An elbow exerciser holds the arm in two metal trays, each with a removable pad. One pad must fit both.

- Trays: 102 and 122 mm long. Inside, a flat floor 66 mm wide, bends of 16 mm radius, and sides at 80 degrees rising 17 mm beyond the bends.
- Datum: the middle of the floor. Screw heads 9.5 mm across and 2.8 mm high stand at ±20 mm along and ±21 mm across.
- Hook-and-loop strips, 20 along by 60 across and 2 mm thick, lie at ±39 mm along.
- Inside each side stand two heads of the straps' rivets, 7 mm across and 2.2 mm high, at ±20 mm along and 8 mm up the side from its bend.
- At least 75 mm must stay free between the padded sides.
- The arm rests on the pad for hours with about 60 N, and at the drive's peak torque it presses with up to 420 N. No metal edge may touch the skin.
- Wiped with disinfectant, lifted out daily.
- 400 a year.

Hours against skin and daily wiping call for a soft body with a closed surface. Integral-skin foam gives both in one moulding, with no cover to sew. At 400 a year from one shape, a mould is worth having.

The pad is 9 mm thick and follows the tray, which leaves about 80 mm between the sides where they leave the bends. On the longer tray, 420 N over 122 x 66 mm is about 0.05 MPa at the peak, and the resting 60 N about 0.0075 MPa. Even that is above the 0.004 MPa or so at which fine vessels in the skin may close, so the skin must be looked at during long use.

It is 132 mm long, and it stands about 5 mm above the trays' sides. Its inner edges are rounded by 5 mm. The ends are straight and upright, with their top corners rounded by 5 mm, so from floor to rims the pad reaches 5 mm past each end of the longer tray and 15 mm past the shorter. Ends curved at a radius of 90 mm and leaning in by 8 mm would fall short near the rims, by about 21 mm on the longer tray and 11 mm on the shorter, and leave metal edges bare where the skin can touch them. Skin contact is still to be tested.

Pockets in the back, 3 mm deep, clear the screw heads and leave 6 mm of foam over them. The four rivet heads would dent the pad's sides by 2.2 mm, so it has four more pockets there, 13 mm across and 3 mm deep; the soft foam gives way enough to leave the mould over them. Two recesses of 2 mm take the strips, so the pad lies flat. The sides lean out by 10 degrees and the recesses taper, so it leaves a mould that parts along its back; the upright ends have no taper, but the soft foam gives way there too. A shallow groove near each end looks like a seam.

The part in build123d (millimetres):

```python
"""Cushion. x runs along the arm, y across and z up; the middle of the tray's floor is at z = -39."""

import math
from build123d import *

TRAY_T = 3
TRAY_R = 16
TRAY_LOW = -42
TRAY_FLAT = 33
TRAY_BEND = 80
TRAY_WALL = 17
CUSHION_T = 9
CUSHION_L = 132
CUSHION_RISE = 4
WELT, WELT_SEAM, WELT_SEAM_DEEP = 10, 2, 0.5
FASTENER, FASTENER_X = (20, 60, 2), 39
TRAY_SCREWS = [(x, y) for x in (-20, 20) for y in (-21, 21)]  # in line with the straps' rivets
RIVET_X, RIVET_UP = 20, 8


def polar(r, angle):
    return r * math.cos(math.radians(angle)), r * math.sin(math.radians(angle))


def step(point, length, angle):
    dx, dy = polar(length, angle)
    return point[0] + dx, point[1] + dy


def band(corners, r, t):
    """The section of a strip of thickness t, bent at inner radius r; corners lie on its middle line."""
    with BuildSketch(mode=Mode.PRIVATE) as section:
        with BuildLine():
            FilletPolyline(*corners, radius=r + t / 2)
        trace(line_width=t)
    return section.sketch.clean()


def on_wall(out, up):
    """A point at the tray's +y wall: out from its outer face, up from the end of its bend."""
    centre = (TRAY_FLAT, TRAY_LOW + TRAY_T + TRAY_R)
    return step(step(centre, TRAY_R + TRAY_T + out, TRAY_BEND - 90), up, TRAY_BEND)


def trough(out, up):
    """Corners of a line that runs parallel to the tray's outside."""
    y, z = on_wall(out, up)
    low = TRAY_LOW - out
    foot = y - (z - low) / math.tan(math.radians(TRAY_BEND))
    return [(-y, z), (-foot, low), (foot, low), (y, z)]


def cushion_pockets():
    """Room in the cushion's back for the tray's screws, the straps' rivets and the hook and loop fasteners."""
    back, (length, width, depth) = TRAY_LOW + TRAY_T, FASTENER
    recess = Solid.extrude_taper(Face.make_rect(length + 2, width + 2), (0, 0, depth), 20)
    (y, z), (dy, dz) = on_wall(-TRAY_T, RIVET_UP), polar(1, TRAY_BEND + 90)
    heads = [Plane((x, y, back)) for x, y in TRAY_SCREWS]
    heads += [Plane(origin=(x, side * y, z), z_dir=(0, side * dy, dz)) for x in (-RIVET_X, RIVET_X) for side in (-1, 1)]
    return [*[Solid.make_cone(6.5, 5.5, 3, head) for head in heads], *[Pos(side * FASTENER_X, 0, back) * recess for side in (-1, 1)]]


rim = on_wall(-TRAY_T - CUSHION_T / 2, TRAY_WALL + CUSHION_RISE)[1]
lining = trough(-TRAY_T - CUSHION_T, TRAY_WALL + 20)
with BuildPart() as cushion:
    # Its upright ends reach past the trays' metal edges from floor to rims
    extrude(Plane.YZ * band(trough(-TRAY_T - CUSHION_T / 2, TRAY_WALL + 20), TRAY_R - CUSHION_T, CUSHION_T), CUSHION_L / 2, both=True)
    split(bisect_by=Plane.XY.offset(rim), keep=Keep.BOTTOM)
    inside = Plane.YZ * band(trough(-TRAY_T - CUSHION_T + 0.05, TRAY_WALL + 20), TRAY_R - CUSHION_T, 0.1)
    on_lining = lambda e: all(inside.distance_to(Vector(0, p.Y, p.Z)) < 0.01 for p in (e @ 0, e @ 0.5, e @ 1))
    lengthwise = lambda e: e.geom_type == GeomType.LINE and abs((e % 0).X) > 0.99 and e.center().Z < rim - 0.1
    top_corners = cushion.edges().filter_by(Axis.Y).group_by(Axis.Z)[-1]
    fillet([*[e for e in cushion.edges() if on_lining(e) and not lengthwise(e)], *top_corners], 5)
    # A groove like a seam runs across each end, parallel to its edge
    for side in (-1, 1):
        seam = Plane.YZ.offset(side * (CUSHION_L / 2 - WELT)) * band(lining, TRAY_R - CUSHION_T - WELT_SEAM_DEEP, 2 * WELT_SEAM_DEEP)
        extrude(seam, WELT_SEAM / 2, both=True, mode=Mode.SUBTRACT)
    add(cushion_pockets(), mode=Mode.SUBTRACT)

result = cushion.part
```
